- Input shaft of a robot wrist's twist drive: a belt pulley at its outer end drives a small bevel gear.
- Positions along the shaft, from the wrist centre outward:
  - bearing 4 × 9 × 4, from 27.5 to 31.5, blind; the shaft enters it unseen and may float by 0.15
  - bevel gear, bore 7.98 with a flat 3 from the axis, pressed on from the inner end, from 58 to 65.7; from 64.7 on its bore is round, 8 across
  - bearing 8 × 16 × 5, from 66 to 71
  - lip seal for an 8 shaft, from 71.5 to 75.5
  - pulley, bore 8 with the same flat, from 78 to 87
- Torque 0.93 N m continuous, 2.9 N m peak; belt pull up to 200 N at 82.5; tooth force of the bevel gear up to 360 N across the shaft at 60.7; about 1300 rpm.
- Grease inside the seal, dry outside.
- Number needed: 4,000 a year.

The bores fix an 8 mm shaft. The question is whether that is strong enough. A circle of 7 fits inside the section with its flat, and at 2.9 N m it sees 16 × 2900 / (π × 7³) = 43 MPa. The belt's 200 N acts 14 beyond the middle of the outer bearing, and adds 32 × 2800 / (π × 8³) = 56 MPa in bending there. The gear's seat has it worse. The bearings' middles lie 39 apart, so 2800 × 31.2 / 39 = 2240 N mm of the belt's moment is left at 60.7, and the teeth's 360 N can add 360 × 31.2 × 7.8 / 39 = 2250. On the circle of 7 that makes 32 × 4490 / (π × 7³) = 133 MPa. It reverses with every turn, and the press fit raises it some 2.5 times, to 333 MPa. Heat-treated 42CrMo4 endures about 450, so it carries bending and torsion.

I turn the shaft from both ends and grind its journals. The inner one is 3.99, so it slides into the blind bearing. A 5.5 shoulder at 31.65 leaves the 0.15 of float.

Two milled flats, 1 deep, drive gear and pulley without keys. The inner flat runs all the way from the gear's seat to the inner end of the 8 mm part, because the gear comes on from there. Between 65.5 and 76.5 the shaft stays round for bearing and seal.

The model, in FreeCAD:

```python
"""Bevel shaft."""

import FreeCAD as App
import Part
from FreeCAD import Vector

LEAD = 0.3  # lead-in chamfer of bores and shaft ends
END_PLAY = 0.15  # of a shaft between two bearings


def journal(d):
    """The middle of k5; more would take the play out of a thin bearing."""
    return round(d + (0.005 if d < 18 else 0.01), 3)


def floating(d):
    """The middle of g6: a journal that slides into a blind bearing, and out again."""
    return round(d - (0.01 if d < 18 else 0.02), 3)


D_FLAT = 1
BEVEL_FLOOR = 31.5
BELT_Y = 82.5
PULLEY_FACE, PULLEY_BORE = 9, 8
SHAFT_BEARING_Y = 66
SHAFT_SEAL_Y = 75.5
SEAL_LIP = SHAFT_SEAL_Y + 1
SHAFT_END = BELT_Y + PULLEY_FACE / 2


def d_flat(start, end):
    return Part.makeBox(1.5, 16, end - start, Vector(PULLEY_BORE / 2 - D_FLAT, -8, start))


def make_bevel_shaft():
    r1, r2, r3 = floating(4) / 2, 5.5 / 2, journal(PULLEY_BORE) / 2
    z0, z1, z2, z3 = BEVEL_FLOOR - 4, BEVEL_FLOOR + END_PLAY, BEVEL_FLOOR + 2, SHAFT_END
    # (r, z) from end to end, with a chamfer on every outer corner
    contour = [
        (0, z0),
        (r1 - LEAD, z0), (r1, z0 + LEAD), (r1, z1),
        (r2 - LEAD, z1), (r2, z1 + LEAD), (r2, z2),
        (r3 - LEAD, z2), (r3, z2 + LEAD), (r3, z3 - LEAD), (r3 - LEAD, z3),
        (0, z3),
        (0, z0),
    ]
    section = Part.Face(Part.makePolygon([Vector(r, 0, z) for r, z in contour]))
    shaft = section.revolve(Vector(0, 0, 0), Vector(0, 0, 1), 360)
    shaft = shaft.cut(d_flat(BEVEL_FLOOR, SHAFT_BEARING_Y - 0.5))
    return shaft.cut(d_flat(SEAL_LIP, SHAFT_END + 2))


result = make_bevel_shaft()
Part.show(result)
```
